On a field robot's deck a rugged laptop, 44 mm high, must keep its lid shut over bumps, and a stick-on satellite aerial, 44 mm across and 45 g, needs a level seat with a clear view of the sky; one part is to do both. The deck offers two M4 bolts, 22 mm apart, 19 mm in front of the laptop's edge, and another unit begins 38 mm in front of that edge. The lid weighs 0.6 kg and may jump at three times gravity, and the part must come off with hand tools when the laptop is opened. Rain and sun; 20 a year.

The foot is on the deck and the seat is 44 mm higher, over the laptop, so the natural shape is a Z: one strip with two folds.

I make it of 2 mm DC01 steel, laser-cut, folded and powder-coated. The strip is 40 mm wide, nearly the aerial's 44. The upright stands 3 mm from the laptop, and the upper arm reaches 38 mm back from it, so 35 mm lies over the lid. Its underside is 44 mm above the deck, flat on the lid.

A jumping lid pushes with 0.6 x 9.81 x 3 = 18 N. At the arm's tip, 54 mm behind the bolts, that bends the foot to about 47 MPa between its holes, the weakest section.

The foot is 24 mm long and ends 11 mm short of the next unit. Its two 4.5 mm holes give the M4 bolts some play. Undoing them frees the lid.

The model, in build123d:

```python
"""Puck bracket. Holds the laptop's lid shut and carries the satellite aerial.

X runs forward from the upright's rear face, 3 mm in front of the laptop's edge, and Z up from the deck."""

from build123d import *

SIDES = (-1, 1)  # right, left
CLEAR = {3: 3.4, 4: 4.5, 5: 5.5, 6: 6.6, 8: 9, 10: 11, 12: 13, 16: 17}
LAPTOP = (204, 260, 44)
CLIP_X, CLIP_Y, CLIP_W, CLIP_T, CLIP_FOOT, CLIP_REACH = 687, -114, 40, 2, 24, 38
CLIP_SCREWS = [(CLIP_X + 16, CLIP_Y + s * 11) for s in SIDES]


def turn_at(a, b, c):
    """Degrees by which the line a, b, c turns left at b."""
    return Vector(c[0] - b[0], c[1] - b[1]).get_signed_angle(Vector(b[0] - a[0], b[1] - a[1]))


def corner(sketch, point):
    return sketch.vertices().sort_by_distance((*point, 0))[0]


def bent(line, t, r):
    """The edge view of a bent sheet: one face follows the line, and the metal lies to its left."""
    points = [Vector(*p) for p in line]
    lefts = [(b - a).normalized().rotate(Axis.Z, 90) for a, b in zip(points, points[1:])]
    mitres = [lefts[0], *((a + b) / (1 + a.dot(b)) for a, b in zip(lefts, lefts[1:])), lefts[-1]]
    other = [((p + m * t).X, (p + m * t).Y) for p, m in zip(points, mitres)]
    with BuildSketch() as edge:
        Polygon(*line, *other[::-1], align=None)
        for k in range(1, len(line) - 1):
            outer, inner = (line[k], other[k]) if turn_at(*line[k - 1:k + 2]) > 0 else (other[k], line[k])
            fillet(corner(edge, outer), r + t)
            fillet(corner(edge, inner), r)
    return Plane.XZ * edge.sketch


CLIP_LINE = [(-CLIP_REACH, LAPTOP[2]), (0, LAPTOP[2]), (0, 0), (CLIP_FOOT, 0)]

with BuildPart() as bracket:
    extrude(bent(CLIP_LINE, CLIP_T, CLIP_T), CLIP_W / 2, both=True)
    with Locations(*[(x - CLIP_X, y - CLIP_Y) for x, y in CLIP_SCREWS]):
        Hole(CLEAR[4] / 2)

result = bracket.part
```
